A metal-skinned wing has its upper and lower skins meeting edge to edge at the leading edge. Left like that, the seam would open when the wing twists. We need something inside the starboard wing that joins them.

The skins are 0.5 mm aluminium to a NACA 2414 section. Starting from the outer face of the root rib, the chord shrinks evenly from 340 to 241 mm over 1,480 mm, where the tip rib begins. The leading edge sweeps back by 1.14°. The ribs between are cut back to 1.3 mm under the outer surface over the first 3.3% of the chord. Glue lines are 0.15 mm.

Twist reaches about 10 N m in fast flight with full aileron. The outside must stay smooth. 30 a year.

Without a tie at the nose the wing is closed only between its two spars, and twists more easily. This strip laps behind both skins and closes the box from the nose to the rear spar.

It is 0.5 mm 5052 sheet, the skins' own kind of metal, so both grow alike in the sun. With a glue line on each face it fits the room over the ribs. I cut a tapered blank and bend it lengthwise to the inside of the nose; no die is needed.

It reaches back over 3% of the chord, which is about 15 mm of lap along each skin at the root and 10 mm at the tip. At the tip the box encloses about 4,800 mm², so the shear flow is 10,000/(2 × 4,800) = 1 N/mm, or 0.1 MPa in the glue. One piece, 1,479.5 mm long, fits between root and tip rib and leaves the seam unbroken. Being inside, it puts no step in the outer surface.

CAD program (FreeCAD, mm):

```python
"""Starboard nose strip."""

import math

import FreeCAD as App
import Part
from FreeCAD import Vector

BOND = 0.15  # glue line
SEAM = 0.15  # half the gap between two shells
THICK_PLY = 6
WING_Z, ROOT_X, TIP_X, ROOT_CHORD, TIP_CHORD, DROOP = 280, 226, 1730, 340, 240, 0.8  # each wing falls toward its tip
SPAR_Y, SPAR_SHARE, WING_THICKNESS, WING_CAMBER, SKIN = 672, 0.3, 0.14, 0.02, 0.5
LAP = 0.03  # the share of the chord that a nose strip laps under both skins
RIB_X = [ROOT_X, 414, 443, 620, 800, 975, 1160, 1350, 1530, 1712]


def curve(points):
    spline = Part.BSplineCurve()
    spline.interpolate(Points=points, Parameters=[float(k) for k in range(len(points))])
    return spline.toShape()


def outline(*runs):
    """A closed wire: a spline through each run of points, and straight lines from one run to the next."""
    edges = []
    for run, following in zip(runs, runs[1:] + runs[:1]):
        edges.append(curve(run))
        edges.append(Part.makeLine(run[-1], following[0]))
    return Part.Wire(edges)


def steps(first, last, count):
    return [first + (last - first) * k / count for k in range(count + 1)]


def drop(x):
    return (x - ROOT_X) * math.tan(math.radians(DROOP))


def level_foil(x):
    """Leading edge, height, chord, thickness and camber at a station of the wing, before it droops."""
    chord = ROOT_CHORD + (TIP_CHORD - ROOT_CHORD) * (x - ROOT_X) / (TIP_X - ROOT_X)
    return SPAR_Y - SPAR_SHARE * chord, WING_Z, chord, WING_THICKNESS, WING_CAMBER


def wing_foil(x):
    nose, level, *shape = level_foil(x)
    return nose, level - drop(x), *shape


def foil_point(foil, u, side, inset=0.0, edge=SKIN + SEAM):
    """(y, z) at the share u of the chord on a NACA four-digit section with a blunt trailing edge."""
    nose, level, chord, thickness, camber = foil

    def rise(u):
        half = 5 * thickness * (0.2969 * u ** 0.5 - 0.126 * u - 0.3516 * u ** 2 + 0.2843 * u ** 3 - 0.1036 * u ** 4)
        middle = camber * (u * (0.8 - u) / 0.16 if u < 0.4 else (0.2 + 0.8 * u - u * u) / 0.36)
        return chord * (middle + side * half) + side * edge * u

    slope = math.atan2(side * (rise(u + 1e-6) - rise(u)), 1e-6 * chord) if u else math.pi / 2
    return nose + u * chord + inset * math.sin(slope), level + rise(u) - side * inset * math.cos(slope)


def foil_side(foil, side, inset=0.0, end=1.0):
    return [foil_point(foil, end * (1 - math.cos(a)), side, inset) for a in steps(0, math.pi / 2, 18)]


def at_x(x, points):
    return [Vector(x, y, z) for y, z in points]


def nose_strip(foil_at, xs, skin=SKIN):
    """It laps under the seam between two skins, and closes their torsion box."""
    def run(x, inset):
        over, under = (foil_side(foil_at(x), side, inset, LAP) for side in (1, -1))
        return at_x(x, over[::-1] + under[1:])

    sections = [outline(run(x, skin + BOND), run(x, 2 * skin + BOND)[::-1]) for x in xs]
    return Part.makeLoft(sections, True, True)  # solid, ruled


SPAR_X = (ROOT_X + THICK_PLY + 0.1, RIB_X[-1] - 0.1)
NOSE_SWEEP = math.atan(SPAR_SHARE * (ROOT_CHORD - TIP_CHORD) / (TIP_X - ROOT_X))
STRIP_RUN = (2 * BOND, SPAR_X[1] - SPAR_X[0])


def strip_foil(run):
    """The wing's section about its leading edge, a run along that edge from the root rib."""
    return 0, 0, *wing_foil(SPAR_X[0] + run * math.cos(NOSE_SWEEP))[2:]


def make_port_nose_strip():
    return nose_strip(strip_foil, steps(*STRIP_RUN, 4))


part = make_port_nose_strip()

result = part.mirror(Vector(0, 0, 0), Vector(1, 0, 0))
Part.show(result)
```
